Four rollers on swinging arms raise the load plate of a pallet robot. Each roller pushes up under one of these parts, which hangs from the plate. The datum is the plate's underside, above the part's own middle; y points to the robot's rear.

- Roller: hardened, 35 mm across, 18 mm wide, centre 112 mm down. As the arm swings it shifts between y = -5 and y = 5.7 mm.
- Arm: turns in a plane 3 mm outside this part; the roller starts 0.8 mm inside that plane.
- Load: up to 5 kN on one roller in a stop.
- Lowered, the part rests on a rubber pad 148 mm down, 40 mm across and 20 mm long, 17 mm from the middle toward the robot's nearer end.
- A lift shaft's surface is 57 mm behind the middle.
- At the rear right part the turntable's gearbox hangs from the plate too. Its flat rear face is 40 mm ahead of the middle and reaches 70 mm down.
- A side cover's M5 spacer screws into the outer face, 14 mm down.
- The plate is 12 mm steel, reached only from above. 1,200 a year.

A hardened roller runs to and fro over the same 11 mm, so the track needs a hard face. Wear plate of 450 HB brings it without heat treatment. The block is laser cut from 20 mm plate, and the slot is then milled to size.

The slot is 35.3 mm high, so the roller bears on its upper face and clears the lower one by 0.3 mm. It turns freely, yet the plate can't lift off. The slot's end centres are 14 mm apart, for 10.7 mm of travel. About 16 mm of the roller's width bear in it.

The block is 148 mm high, so its foot reaches the pad just as the lift is down. At 76 mm wide it bears on the pad's full length and stays 19 mm from the lift shaft. The gearbox is nearer: it leaves 2 mm, so the block can't be wider. The lower corners are rounded 6 mm.

Two M8 threads in the top edge, 44 mm apart, take screws from above. An M5 thread holds the spacer, and a 36 mm hole lies between it and the slot.

The part in CadQuery (millimetres):

```python
"""Track block. Hangs under the carrier, which is the load plate; a roller runs in its slot.
The sketch's x runs along the robot and its y is the height above the floor, so the plate's underside is at y = 192.
The outer face is z = 0, and the inner one z = -20."""

import math
import cadquery as cq

SIDES = (1, -1)  # the two sides of the part's middle, along the robot
PITCH = {3: 0.5, 4: 0.7, 5: 0.8, 6: 1, 8: 1.25, 10: 1.5, 12: 1.75, 16: 1.5}
GROUND, BASE_T = 25, 5
FLOOR = GROUND + BASE_T
SILL_T = 8
PAD = (40, 20, 6)
STROKE = 80
CARRIER_TOP = 204
CARRIER_T = 12
SHAFT_Y = (-130, 280)
SHAFT_Z = 120
LIFT_ARM = 80
SWING = math.degrees(math.asin(STROKE / 2 / LIFT_ARM))
ROLLER_D = 35
TRACK_T = 20
TRACK_W = 76
TRACK_SCREWS = 22
SKIRT_SCREW_Z = 178


def polar(r, angle, about=(0, 0)):
    return about[0] + r * math.cos(math.radians(angle)), about[1] + r * math.sin(math.radians(angle))


def tap(body, plane, points, d, depth):
    """Blind threads, with three pitches of core hole under them."""
    return (
        body.copyWorkplane(plane)
        .pushPoints(points)
        .circle(d / 2)
        .cutBlind(depth)
        .pushPoints(points)
        .circle(round(d - PITCH[d], 1) / 2)
        .cutBlind(depth + 3 * PITCH[d])
    )


ROLLER_LOW = polar(LIFT_ARM, 180 + SWING, (SHAFT_Y[0], SHAFT_Z))
TRACK_FOOT = FLOOR + SILL_T + PAD[2]
CARRIER_Z = CARRIER_TOP - CARRIER_T

track = (
    cq.Workplane("XY")
    .moveTo(0, (TRACK_FOOT + CARRIER_Z) / 2)
    .rect(TRACK_W, CARRIER_Z - TRACK_FOOT)
    .extrude(-TRACK_T)
    .edges("|Z and <Y")
    .fillet(6)
    .pushPoints([(0, ROLLER_LOW[1] - 0.15)])
    .slot2D(14 + ROLLER_D + 0.3, ROLLER_D + 0.3)
    .cutBlind(-TRACK_T)
    .pushPoints([(0, 140)])
    .circle(36 / 2)
    .cutBlind(-TRACK_T)
    .pushPoints([(0, SKIRT_SCREW_Z)])
    .circle(5 / 2)
    .cutBlind(-TRACK_T)
)
carrier_face = cq.Workplane("XZ", origin=(0, CARRIER_Z, -TRACK_T / 2))
track = tap(track, carrier_face, [(s * TRACK_SCREWS, 0) for s in SIDES], 8, 15)

result = track
```
